- This part carries a ten-pole test switch and two earth lugs inside a rainproof wall box. No screw may pierce the box's back.
- Reference: box centre (x), lower end (height), covers' front face (depth). The back's inner face is 106.5 deep.
- Switch: mounting face 95 deep, base 232 wide and 99 high, centred at height 128. Four M5 screws at x ±109, heights 98 and 158, reach up to 7.3 mm behind that face.
- Earth lugs, 14 wide, on the same face: one M5 screw each at x ±109, height 203, reaching 7.8 mm behind it. The lug's body hangs below its screw. Tightening its wire screw turns it with 4 Nm.
- Three wire bundles run upward at x -70, -15 and 60, and need cable ties near height 218.
- Testers pull the knives forward with an estimated 40 N.
- Room: heights 57 to 320, 302 wide.
- Yearly need: 4,000.

To keep screws out of the back wall, the switch stands on a hat-shaped bridge. Its front face is 95 deep and its underside 10 mm off the wall. That gap takes 5 mm weld nuts and the longest screw end, 6.3 mm behind the sheet.

It is 1.5 mm galvanised steel, turret punched and bent on a brake. A foot on each side is spot welded to the wall. The top is 178 mm high, from 58 to 236, so one part carries switch, earth lugs and cable ties.

An earth lug on one screw would turn as its wire is tightened. Two 4 mm pegs, half-sheared 0.8 mm out of the sheet, stand 0.25 mm from its sides. They are 14 mm below the screw, so 4 Nm gives 4,000/14 = 290 N on a peg.

The box is painted after welding. Paint under a lug would leave its earth path to the screw's thread alone. So before painting, a 24 x 30 mm tape masks each lug's seat, from height 182 to 212, and a plug through the tape keeps paint out of the weld nut's thread. The lug covers 14 x 26 mm; the margin takes in the pegs and keeps the lug off the paint's edge when it shifts on its screw. The sheet's zinc protects the bare patch.

For the ties, three strips 5 mm wide are lanced 4 mm forward into loops. A tie threads through sideways, and no separate clip is needed.

The part in FreeCAD (millimetres):

```python
"""Switch bridge. x runs from the box's centre, y up from height 147, z forward from 96.5 deep."""

import FreeCAD as App
import Part
from FreeCAD import Vector

BACK = 108
T, R = 1.5, 1.5  # 16 gauge sheet, inner bend radius
FLANGE = 16
KO_H = 0.8
WELD_NUT_HOLE = 6
SWITCH_Y, SWITCH_Z, SWITCH_BRIDGE, BRIDGE_Z = 95, 128, (256, 178), 147
BASE_SCREWS = (218, 60)
PEG_D = 4
TIE_X, TIE_Z, TIE = (-70, -15, 60), 218, (22, 5, 4)
GROUND_X, GROUND_Z = (-109, 109), 203  # one lug for the equipment earth, one for the CT returns or the neutral bond
GROUND_LUG_WIDTH, GROUND_LUG_TANG = 14, 14  # seats masked before painting: 24 wide, heights 182 to 212, and the nuts' threads


def corners(w, h):
    return [(i * w / 2, j * h / 2) for i in (-1, 1) for j in (-1, 1)]


def both_sides(points):
    return [(-x, z) for x, z in points[::-1]] + points


def prism(points, direction):
    """Closed polygon, extruded."""
    return Part.Face(Part.makePolygon(points + points[:1])).extrude(direction)


def bend(shape, points, radius):
    """Round the edges along y that pass through the given XZ points."""
    places = [Vector(x, 0, z) for x, z in points]
    edges = [e for e in shape.Edges if any(e.CenterOfMass.distanceToPoint(p) < 1e-4 for p in places)]
    return shape.makeFillet(radius, edges)


def pin(places, d, low, high):
    return [Part.makeCylinder(d / 2, high - low, Vector(x, y, low)) for x, y in places]


def half_shear(shape, places, d, h, t=T):
    """Discs pushed up part way through the sheet, as pegs."""
    return shape.fuse(pin(places, d, t, t + h)).cut(pin(places, d, 0, h))


SWITCH_HOLES = [(x, v + SWITCH_Z - BRIDGE_Z) for x, v in corners(*BASE_SCREWS)] + [(x, GROUND_Z - BRIDGE_Z) for x in GROUND_X]
GROUND_PEGS = [(x + s * (GROUND_LUG_WIDTH + PEG_D + 0.5) / 2, GROUND_Z - GROUND_LUG_TANG - BRIDGE_Z) for x in GROUND_X for s in (-1, 1)]


def hat(size, face_y, holes):
    """A raised bridge; the underside of its top lies on z = 0."""
    half, foot = size[0] / 2, face_y - BACK + T + 1.5 * T
    over = [(half + T / 2, T), (half + T / 2, foot + T / 2), (half + FLANGE, foot + T / 2)]
    under = [(half - T / 2, 0), (half - T / 2, foot - T / 2), (half + FLANGE, foot - T / 2)]
    outline = both_sides(over) + both_sides(under)[::-1]
    sheet = prism([Vector(x, -size[1] / 2, z) for x, z in outline], Vector(0, size[1], 0))
    sheet = bend(sheet, both_sides([over[1], under[0]]), R)
    sheet = bend(sheet, both_sides([over[0], under[1]]), R + T)
    return sheet.cut(pin(holes, WELD_NUT_HOLE, 0, T))


def tie_blocks(z):
    """Trapezoids with 45 degree ends, standing on height z."""
    long, wide, high = TIE
    y = TIE_Z - BRIDGE_Z
    profile = [(-long / 2, 0), (long / 2, 0), (long / 2 - high, high), (high - long / 2, high)]
    return [prism([Vector(x - wide / 2, y + v, z + w) for v, w in profile], Vector(wide, 0, 0)) for x in TIE_X]


bridge = hat(SWITCH_BRIDGE, SWITCH_Y, SWITCH_HOLES)
bridge = half_shear(bridge, GROUND_PEGS, PEG_D, KO_H)  # keep the ground lugs from turning
bridge = bridge.fuse(tie_blocks(T)).cut(tie_blocks(0))  # lanced loops for the cable ties

result = bridge.removeSplitter()
Part.show(result)
```
